- Purpose: hold a drone's detachable wing on its root. The wing slides on sideways and must lock by itself.
- Datum: the spot face on the fuselage's wing root, distances outward along the pin.
- Fuselage side: M4 threaded insert, 6 deep, behind the face. Its hole is open at the back.
- Wing side: a bore of 5.3 to 34 out, widened to 8.8 over the first 3.9.
- Catch in the wing: a sprung plate 2 thick, centred 24.3 out. At rest its edge stands 1.55 from the pin's axis; it can be pushed back by 1.8.
- Load: 70 N of pull along the pin, from a 1.7 kg wing at 4 g. Bending is carried elsewhere.
- Outdoors, in light rain; renters fit and remove the wing at every job.
- Yearly need: 200.

A round pin that rubs on a sprung plate in the rain is a turned part in stainless 304.

The catch needs a groove. It is 3 mm in diameter and 3 mm wide, centred at 24.3 mm, so the 2 mm plate has 0.5 mm of play on each side and drops in without exact positioning. The groove and the stud's relief are the weakest sections: 70 N on 7.1 mm² is 10 MPa.

The shank is 5 mm, for the 5.3 mm bore. Its nose tapers to 2 mm over the last 5 mm. The tip's 1 mm radius passes inside the catch's edge at 1.55 mm, and the taper then pushes the plate back by about 1 mm, within its 1.8 mm. The wing so locks without the button being pressed.

An M4 stud 7 mm long screws into the insert and stands out 1 mm behind it, with a relief at its root so that the shoulder seats flat. The shape alone doesn't keep it from shaking loose, and then the wing could slide off: so it is fitted with medium thread locker, on clean threads and with a day to cure before flight. A spanner can still undo it. The 8 mm collar is 3.5 mm high, fits the widened bore, and has two flats for a 7 mm spanner.

The part in CadQuery (millimetres):

```python
"""Latch pin."""

import cadquery as cq

PLAY = 0.3  # the shoulder sits this far inside the wing's root plane, ROOT_X
STUD_NECK = 1.5
ROOT_X = 85
LATCH_X = 109
PIN_D = 5
PIN_GROOVE = 3
CATCH_T = 2
CATCH_PLAY = 0.5  # on each side of the catch in the pin's groove
PIN_REACH = LATCH_X - ROOT_X + PLAY
PIN_COLLAR, PIN_FLATS, PIN_THREAD, PIN_NOSE = (8, 3.5), 7, 7, 8  # the collar stands free for a spanner
GROOVE_FROM, GROOVE_TO = (PIN_REACH + side * (CATCH_T / 2 + CATCH_PLAY) for side in (-1, 1))
PIN_OUTLINE = (  # radius, z from the shoulder; an M4 stud below it, fitted with medium thread locker
    (0, -PIN_THREAD), (1.5, -PIN_THREAD), (2, 0.5 - PIN_THREAD), (2, -STUD_NECK), (1.5, -STUD_NECK), (1.5, 0), (PIN_COLLAR[0] / 2, 0), (PIN_COLLAR[0] / 2, PIN_COLLAR[1]),
    (PIN_D / 2, PIN_COLLAR[1]), (PIN_D / 2, GROOVE_FROM), (PIN_GROOVE / 2, GROOVE_FROM), (PIN_GROOVE / 2, GROOVE_TO),
    (PIN_D / 2, GROOVE_TO), (PIN_D / 2, PIN_REACH + 3), (1, PIN_REACH + PIN_NOSE), (0, PIN_REACH + PIN_NOSE))

flats = (
    cq.Workplane("XY")
    .pushPoints([(-(PIN_FLATS + 4) / 2, 0), ((PIN_FLATS + 4) / 2, 0)])
    .box(4, 10, 10)
)

pin = (
    cq.Workplane("XZ")
    .polyline(PIN_OUTLINE)
    .close()
    .revolve(360, (0, 0, 0), (0, 1, 0))
    .cut(flats)  # flats for a 7 mm spanner
)

result = pin
```
